A take-out robot's traverse beam ends in an open, sawn steel tube, 200 mm wide and 99 mm high, at head height beside a moulding machine. This part wraps round the end from underside to top, so that nobody meets the raw edge; two flat cheeks, 1.5 mm thick, will close its sides and must clear the painted tube by 1.5 mm. On top of the beam, the head of a belt's tensioning screw comes within 7 mm of the end and reaches down to 0.75 mm above the surface. The underside is flat and free, with 7 mm of wall. The cover carries no load beyond a knock, and 200 are needed a year.

The tensioning screw decides how the cover holds on. Its head leaves 7 mm on top, so the upper leg laps the beam by only 6 mm and takes no fastener. The lower leg is 40 mm long and has two holes for M4 screws, 10 mm from its edge, which thread into the beam's underside. Without them nothing would hold the cover on the beam. They are 4.5 mm in diameter and lie 50.75 mm either side of the middle.

I make it from 1.5 mm DC01 sheet, laser-cut and rolled over a form, since the cheeks can be welded to the same thickness. It is 203 mm wide, which gives each cheek its 1.5 mm beside the tube. Inside it is 100.5 mm high: the lower leg lies against the beam, and the upper leg keeps 1.5 mm for paint and the tube's tolerance.

The front leans outward toward the top and reaches 51 mm past the beam's end. Inside radii of 20 mm above and 12 mm below leave no sharp corner at head height.

The model, in CadQuery:

```python
"""Free cap band."""

import math
import cadquery as cq

SKIN = 1.5
BEAM_W = 200
BEAM_H = 100
BEAM_Z, BEAM_SKIM = 339, 1  # the tube is straightened to 0.5, and its underside is faced
BEAM_SOLE = BEAM_Z + BEAM_SKIM
BEAM_TOP = BEAM_Z + BEAM_H
CAP_PLAY = 1.5
FREE_CAP = dict(
    height=BEAM_TOP - BEAM_SOLE + CAP_PLAY,
    width=BEAM_W + 2 * CAP_PLAY,
    nose=57,
    lean=27,
    r_top=20,
    r_foot=12,
    top_leg=6,
    foot_leg=40,
)


def cap_band(height, width, nose, lean, r_top, r_foot, top_leg, foot_leg):
    """Wraps round a beam's end, which lies at x = 0; y runs up from the beam's underside, and z across the beam from its middle."""
    half = math.atan2(height + 2 * SKIN, lean) / 2
    foot = (nose - lean, -SKIN)
    top = (nose, height + SKIN)
    inner_foot = (foot[0] - SKIN * math.tan(half), 0)
    inner_top = (top[0] - SKIN / math.tan(half), height)

    band = (
        cq.Workplane("XY")
        .polyline([
            (-foot_leg, -SKIN),
            foot,
            top,
            (-top_leg, height + SKIN),
            (-top_leg, height),
            inner_top,
            inner_foot,
            (-foot_leg, 0),
        ])
        .close()
        .extrude(width / 2, both=True)
    )

    # the inside of each bend goes first, so that the sheet never breaks through
    for (x, y), r in (
        (inner_foot, r_foot),
        (inner_top, r_top),
        (foot, r_foot + SKIN),
        (top, r_top + SKIN),
    ):
        band = band.edges(cq.selectors.NearestToPointSelector((x, y, 0))).fillet(r)

    # for M4 screws into the beam's underside
    holes = (
        cq.Workplane("XZ", origin=(0, -SKIN, 0))
        .pushPoints([(10 - foot_leg, z) for z in (-width / 4, width / 4)])
        .circle(4.5 / 2)
        .extrude(-SKIN)
    )
    return band.cut(holes)


result = cap_band(**FREE_CAP)
```
